A print head hangs from a table that sweeps sideways at 1 m/s, and this part joins them; it also holds the printer's screen. From the middle of the table's rear face, which has four M5 threads on 32 x 28 mm, the nozzle is 141 mm behind and 210 mm below. The head slides on a short rail with three M3 screws at 25 mm pitch, its seat 256 mm below and its middle 72 mm behind. Four screws hold the head from underneath, on 34 x 56 mm around a point 76 mm behind, and its plug, 14 x 30 mm, points forward 220 mm below. The screen has four M4 threads on 40 x 30 mm, about 220 mm above, and leans back 40 degrees. A cable shelf needs two M4 screws, 18 mm either side and 119 mm above. The load is 49 N at the nozzle. Two ribs, 4 x 10 mm, will stiffen the rear. Build 100 a year.

Foot, upright and screen tab can be one strip, so I cut it by laser from 4 mm S235, 60 wide, and bend it twice with 4 mm inside radii. That needs no special tooling.

The load makes 49 x 141 = 6,900 N mm in the upright. At the window, where 28 mm of width is left, that is 93 MPa even without ribs. Stiffness decides more: the bare strip would bend about 3 mm over the 246 mm below the table's screws. With the ribs it is about 0.25 mm.

- **Foot:** 118 long, with three M3 threads for the rail. Four 9 mm holes let a driver reach the head's screws from below.
- **Window:** 32 x 42, corners of 10, for the head's plug and its lead.
- **Upright:** 5.5 mm holes for the table, 4.5 mm for the cable shelf.
- **Tab:** 70 long, leaning back 40 degrees, with four 4.5 mm holes for the screen.

The part in build123d (millimetres):

```python
"""Head bracket. Its origin lies in the upright's front face at the foot's underside, 260 mm below the middle of the table's rear face; y points to the rear and z up."""

import math
from build123d import *

UP = (0, 0, 1)
DOWN = (0, 0, -1)
RIGHT = (1, 0, 0)
REAR = (0, 1, 0)
SIDES = (-1, 1)
CUT = Mode.SUBTRACT


def corners(along, across):
    return [(a * along / 2, b * across / 2) for a in SIDES for b in SIDES]


CLEARANCE = {3: 3.4, 4: 4.5, 5: 5.5, 6: 6.6, 8: 9}
THICK = 4
BEAM_H = 80
BEAM_Z = 774
BEAM_TOP = BEAM_Z + BEAM_H / 2
MODULE_Z = 780
MINI_PITCH = 25
TABLE_TAPS = corners(32, 28)
CHAIN_R = 52
BRACKET_W, BRACKET_Z, BRACKET_H, BRACKET_FOOT, BRACKET_TAB, SCREEN_LEAN = 60, 520, 453, 118, 70, 40
LEAN = (math.sin(math.radians(SCREEN_LEAN)), math.cos(math.radians(SCREEN_LEAN)))
BRACKET_FOLD = [(BRACKET_FOOT, THICK / 2), (THICK / 2, THICK / 2), (THICK / 2, BRACKET_H), (THICK / 2 + BRACKET_TAB * LEAN[0], BRACKET_H + BRACKET_TAB * LEAN[1])]
BRACKET_WINDOW = (32, 42, 10, 40)  # width, height, corner, height of its middle
SCREEN_SEAT = Plane((0, THICK / 2 + 37 * LEAN[0], BRACKET_H + 37 * LEAN[1]), x_dir=RIGHT, z_dir=(0, -LEAN[1], LEAN[0])).offset(THICK / 2)
SCREEN_HOLES = corners(40, 30)
SHELF_Z = BEAM_TOP + 2 * CHAIN_R
SHELF_HOLES = [(s * 18, -19) for s in SIDES]
PRINT_HEAD_Y = 76
PRINT_HEAD_HOLES = corners(34, 56)
DRIVER_WAY = 9
FLOAT_RAIL_Y = 72
FLOAT_RAIL_HOLES = (-MINI_PITCH, 0, MINI_PITCH)


def at(x, y, z, up=UP, along=None):
    """A place whose z points along up and whose x points along `along`."""
    return Plane((x, y, z), x_dir=along or (REAR if up[0] else RIGHT), z_dir=up).location


def boss(d, length, starts=((0, 0, 0),), way=UP, mode=Mode.ADD):
    with Locations(*[at(*p, way) for p in starts]):
        Cylinder(d / 2, length, align=(Align.CENTER, Align.CENTER, Align.MIN), mode=mode)


def drill(d, depth, starts=((0, 0, 0),), way=UP):
    boss(d, depth, starts, way, CUT)


def on_z(points, z=0):
    return [(x, y, z) for x, y in points]


def outline(points):
    """A face through corners (x, y) or (x, y, radius)."""
    face = Face(Wire.make_polygon([p[:2] for p in points]))
    for radius in {p[2] for p in points if len(p) > 2}:
        spots = [p[:2] for p in points if p[2:] == (radius,)]
        face = face.fillet_2d(radius, [v for v in face.vertices() if any(math.dist((v.X, v.Y), p) < 1e-4 for p in spots)])
    return face if face.normal_at().Z > 0 else -face


def fold_section(fold, t):
    """The section of a sheet that is bent along its middle line."""
    ways = [(Vector(*b) - Vector(*a)).normalized() for a, b in zip(fold, fold[1:])]
    sides = {1: [], -1: []}
    for point, before, after in zip(fold, ways[:1] + ways, ways + ways[-1:]):
        mitre = Vector(0, 0, 1).cross(before + after) * (t / 2 / (1 + before.dot(after)))
        turn = before.cross(after).Z
        for s, side in sides.items():
            radius = () if abs(turn) < 1e-6 else (t,) if turn * s > 0 else (2 * t,)
            side.append((point[0] + s * mitre.X, point[1] + s * mitre.Y, *radius))
    return outline(sides[-1] + sides[1][::-1])


def folded(fold, t, width):
    extrude(Plane.YZ * fold_section(fold, t), amount=width / 2, both=True)


wide, high, corner, middle = BRACKET_WINDOW
with BuildPart() as bracket:
    folded(BRACKET_FOLD, THICK, BRACKET_W)
    with BuildSketch(Plane.XZ):
        with Locations((0, middle)):
            RectangleRounded(wide, high, corner)
    extrude(amount=-THICK, mode=CUT)
    drill(CLEARANCE[5], THICK, [(x, 0, z + MODULE_Z - BRACKET_Z) for x, z in TABLE_TAPS], REAR)
    drill(CLEARANCE[4], THICK, [(x, 0, z + SHELF_Z - BRACKET_Z) for x, z in SHELF_HOLES], REAR)
    drill(DRIVER_WAY, THICK, [(x, y + PRINT_HEAD_Y, 0) for x, y in PRINT_HEAD_HOLES])
    drill(3, THICK, [(0, FLOAT_RAIL_Y + y, 0) for y in FLOAT_RAIL_HOLES])
    with Locations(SCREEN_SEAT):
        drill(CLEARANCE[4], THICK, on_z(SCREEN_HOLES), DOWN)

result = bracket.part
```
